Behind the upright arm of a camera head sit its tilt motor, a drive and a circuit board, all in reach of an operator's hands; they need a cover. From the tilt axis, the arm's outline is a crown of 80 mm radius whose sides run straight down to ±45 mm at the yoke's foot, 136 mm below. The arm's rear face has M4 threads, 9.5 mm deep, at (±50, 50) and (±52, −56). Behind that face the motor is 112 mm across for 44 mm, then 66 mm across for 28 mm, with a tube end at 80 mm. The drive lies on the foot, 59 to 97 mm back. The foot ends at 105 mm; don't pass 110. Make 40 a year, to come off with ordinary keys.

The cover continues the arm's outline and ends flush with the foot, 105 mm back. Its 3 mm wall leaves 5 mm behind the drive. It is open below, where the foot closes it, with a 0.5 mm gap.

Forty a year would not carry a mould, and the deep screw wells would need draft in one. Sintered from PA12 powder they come out straight, and the cover is then painted.

Four 15 mm posts run from the rear wall to the arm, 7 mm clear of the motor at the top. A 9 mm well in each, 53 mm deep, lets the screw's head sit 52 mm from the arm, so the rear wall isn't squeezed. The screws are M4 × 60 cap screws, which enter the arm's threads by 8 mm; an ordinary 3 mm key, about 63 mm long, reaches them. Short M4 × 12 button screws would need wells 101 mm deep, and the long arm of an ordinary 2.5 mm key is only about 56 mm: it would end over 40 mm short. The rear edges are rounded by 6 mm for hands; the corner inside is sharp, so the wall thins to 1.8 mm there. There are no vents, so the heat of motor and drive must leave through the metal arm and foot; that has to be tested.

The part in CadQuery (millimetres):

```python
"""Arm cover. The z axis is the tilt axis and y points up; the arm's rear face lies at z = -24, and the cover runs back from it along -z."""

import math
import cadquery as cq

CLEARANCE = {3: 3.4, 4: 4.5, 5: 5.5, 6: 6.6, 8: 9}
SHELL_WALL = 3
TILT_SEAT = 136
TILT_Z = 1250
YOKE_TOP = 1114
YOKE_HALF = 45
YOKE_END = 265
ARM_Z = (-24, 16)
ARM_R = 80
ARM_COVER_SCREWS = [(-50, 50), (50, 50), (-52, -56), (52, -56)]


def polar(radius, angle):
    return radius * math.cos(math.radians(angle)), radius * math.sin(math.radians(angle))


def boss(diameter, z0, z1, at):
    return cq.Workplane("XY").workplane(offset=z0).pushPoints(at).circle(diameter / 2).extrude(z1 - z0)


def arm_body(z0, z1, inset=0, low=YOKE_TOP - TILT_Z):
    """A round crown about the tilt axis, with flanks that run down to the yoke's foot."""
    radius, corner = ARM_R - inset, (YOKE_HALF - inset, low)
    touch = polar(radius, math.degrees(math.atan2(corner[1], corner[0]) + math.acos(radius / math.hypot(*corner))))
    return (
        cq.Workplane("XY")
        .workplane(offset=z0)
        .moveTo(*touch)
        .threePointArc((0, radius), (-touch[0], touch[1]))
        .lineTo(-corner[0], corner[1])
        .lineTo(*corner)
        .close()
        .extrude(z1 - z0)
    )


rim, end, low, w = ARM_Z[0], TILT_SEAT - YOKE_END, YOKE_TOP - TILT_Z + 0.5, SHELL_WALL
cover = (
    arm_body(end, rim, 0, low)
    .faces("<Z")
    .edges("not <Y")
    .fillet(6)
    .cut(arm_body(end + w, rim, w, low))
    .union(boss(15, end + w, rim, ARM_COVER_SCREWS))
    .cut(boss(9, end, rim - 52, ARM_COVER_SCREWS))  # for M4 x 60 cap screws, in reach of an ordinary 3 mm key
    .cut(boss(CLEARANCE[4], end, rim, ARM_COVER_SCREWS))
)

result = cover
```
